This pinion takes a small toy motor's torque into the first gear, at a reduction of 3.5 to 1. The motor's knurled 0.8 mm shaft stands 4 mm out of its face; the gear has 28 teeth of module 0.3 and 20° pressure angle with a profile shift of -0.5, its axis is 5.36 mm from the shaft, and it lies between 2.8 and 4.2 mm from the motor's face, while the case wall begins at 4.6 mm. Already on its shaft, the pinion must pass a 3.6 mm hole as the motor is fitted; it runs in grease at up to 20,000 rpm, carries at most 0.18 mN·m at stall, and is needed 200,000 times a year.

A ratio of 3.5 on 28 teeth fixes 8 teeth. So few would be undercut at 20° without correction, so the profile is shifted by +0.5, which also matches the gear's shift. With a full addendum the teeth would come to a point, so it is cut to 0.75 module. The tip circle is then 3.15 mm and passes the 3.6 mm hole with 0.2 mm a side.

The load is small: 0.18 mN·m / 1.2 mm = 0.15 N on a tooth. Moulded PA6 carries that easily, runs quietly at this speed and costs far less than a cut brass pinion.

The bore is 0.78 mm, 0.02 under the shaft, so the knurl bites in; about 0.5 mm of wall remains under the tooth roots. A 0.1 mm chamfer at the motor end starts the shaft. The length of 2 mm covers the gear's full 1.4 mm face and allows for how far the pinion is pressed on.

The part in CadQuery (millimetres):

```python
"""Motor pinion. Its end at z = 0 lies 4.3 from the motor's face, 0.3 past the shaft's tip; the motor is toward +z."""

import math
import cadquery as cq

MODULE = 0.3
PINION_TEETH = 8
SHIFT = 0.5
BACKLASH = 0.07
PRESS = 0.02
MOTOR_SHAFT = 0.8
MOTOR_PINION_L = 2


def teeth(count, shift, addendum, dedendum):
    """The outline of an involute gear, 20 degrees, with a tooth on its x axis."""
    pressure, pitch = math.radians(20), MODULE * count / 2
    base, root, tip = pitch * math.cos(pressure), pitch + MODULE * (shift - dedendum), pitch + MODULE * (shift + addendum)
    thick = MODULE * (math.pi / 2 + 2 * shift * math.tan(pressure)) - BACKLASH / 2
    middle = (base + tip) / 2

    def involute(radius):
        angle = math.acos(min(base / radius, 1))
        return math.tan(angle) - angle

    def flank(tooth, hand, radius):
        half = thick / 2 / pitch + involute(pitch) - involute(radius)
        angle = 2 * math.pi * tooth / count + hand * half
        return radius * math.cos(angle), radius * math.sin(angle)

    gear = cq.Workplane("XY").moveTo(*flank(0, -1, root))
    for k in range(count):
        gear = (
            gear.lineTo(*flank(k, -1, base))
            .threePointArc(flank(k, -1, middle), flank(k, -1, tip))
            .lineTo(*flank(k, 1, tip))
            .threePointArc(flank(k, 1, middle), flank(k, 1, base))
            .lineTo(*flank(k, 1, root))
            .lineTo(*flank(k + 1, -1, root))
        )
    return gear.close()


def pinion_teeth():
    return teeth(PINION_TEETH, SHIFT, 0.75, 1.5)


bore = MOTOR_SHAFT - PRESS  # the knurl on the motor's shaft bites into it

pinion = (
    pinion_teeth()
    .extrude(MOTOR_PINION_L)
    .faces(">Z")
    .workplane(origin=(0, 0, MOTOR_PINION_L))
    .cskHole(bore, bore + 2 * 0.1, 90)
)

result = pinion
```
